- The lower of two coaxial knobs that hang under a microscope stage; fingertips turn it to scan the slide.
- Datum: the lower end face of its vertical shaft.
- Shaft: 5 mm, with a flat 2.1 mm from the centre over the last 8 mm, and an M2.5 thread 5.5 mm deep in its end.
- The upper knob turns separately. Its rim, 26.8 mm across, is 8.5 mm above the datum, and it is hollow, 21 mm wide inside.
- Free room below the datum: 20 mm deep, 28 mm across.
- Torque: about 48 N mm in use, 100 when forced against the stop.
- Gloved or damp fingers; wiped with 70% ethanol.
- Yearly need: 3,000.

Fingertips need a diameter near that of the knob above, and grip. I mould a cup in ABS, 25.5 mm at the rim and 22.2 at the closed end, with 14 flutes 0.5 mm deep. Its rim stays 5 mm below the upper knob.

The hub stands 4.5 mm out of the cup and ends 0.5 mm below the upper knob, so it takes the whole 8 mm flat without a longer shaft. The bore is drafted for the mould and tight only over its last 3 mm. At 100 N mm those would see 3 x 100 / (3 x 1.36²) = 54 MPa, too much for ABS alone. An M2.5 screw through the closed end therefore clamps the hub against the shaft's end and shares the torque; this needs a test.

The cup's wall is about 2.4 mm, less at the flutes and 3.4 at the rim, and the end is 2.5, so it cools fairly evenly.

The part in CadQuery (millimetres):

```python
"""X knob, drawn upside down: z = 0 is the rim, and z runs down to the closed end.

The datum, the shaft's lower end face, is at z = 3.5.
"""

import cadquery as cq

CLEAR = {2: 2.4, 2.5: 2.9, 3: 3.4, 4: 4.5, 5: 5.5}
PRESS = 0.04


def spun(points):
    """A solid of revolution about z from a closed (diameter, z) section."""
    return cq.Workplane("XZ").polyline([(d / 2, z) for d, z in points]).close().revolve(360, (0, 0, 0), (0, 1, 0))


def rod(d, z0, end_d, z1):
    return spun([(0, z0), (d, z0), (end_d, z1), (0, z1)])


def flute(body, count, d0, z0, d1, z1, width, depth=0.5):
    """Cuts grip flutes along a cone, between the axes."""
    a, b = (cq.Vector(d / 2 + width / 2 - depth, 0, z) for d, z in ((d0, z0), (d1, z1)))
    groove = cq.Workplane(cq.Plane(a, (0, 1, 0), b - a)).circle(width / 2).extrude((b - a).Length)
    for k in range(count):
        body = body.cut(groove.rotate((0, 0, 0), (0, 0, 1), (k + 0.5) * 360 / count))
    return body


def flatted(d, flat, z0, z1):
    """The seat for a shaft's end with one flat, toward +x; drafted up to its last 3 mm."""
    grip = z1 - 3
    wider = 0.01 * (grip - z0)
    beyond_flat = (
        cq.Workplane("XZ")
        .polyline([(flat + wider, z0), (d, z0), (d, z1), (flat, z1), (flat, grip)])
        .close()
        .extrude(d, both=True)
    )
    return spun([(0, z0), (d + 2 * wider, z0), (d, grip), (d, z1), (0, z1)]).cut(beyond_flat)


KNOB_WALL = 2.2

# Outside (diameter, z) from the rim up; hub (outside, bore, flat, from, to); flutes (count, width, from, to).
outside = [(25.5, 0), (25.4, 1.3), (23.4, 4), (22.2, 19)]
across, bore, flat, z0, z1 = 8.5, 5 - PRESS, 2.1, -4.5, 3.5
count, width, f0, f1 = 14, 2.6, 5, 19
top = 2.5
hole = CLEAR[2.5]

(d0, low), (d1, high) = outside[-2:]
room = high - top


def d_at(z):
    """The outside diameter along the grip."""
    return d0 + (d1 - d0) * (z - low) / (high - low)


body = spun([(0, 0), *outside, (0, high)]).faces(">Z").edges().fillet(0.8)
body = flute(body, count, d_at(f0), f0, d_at(f1 + 1), f1 + 1, width)
body = body.cut(rod(d_at(f0) + 0.04 * f0 - 2 * KNOB_WALL - 0.4, 0, d_at(room) - 2 * KNOB_WALL - 0.4, room))

result = (
    body.union(rod(across, z0, across + 0.04 * (room - z0), room))
    .cut(flatted(bore, flat, z0, z1))
    .cut(rod(1.9 * flat, z1, 1.9 * flat - 0.3, room))
    .cut(rod(hole, z0, hole, high))
)
```
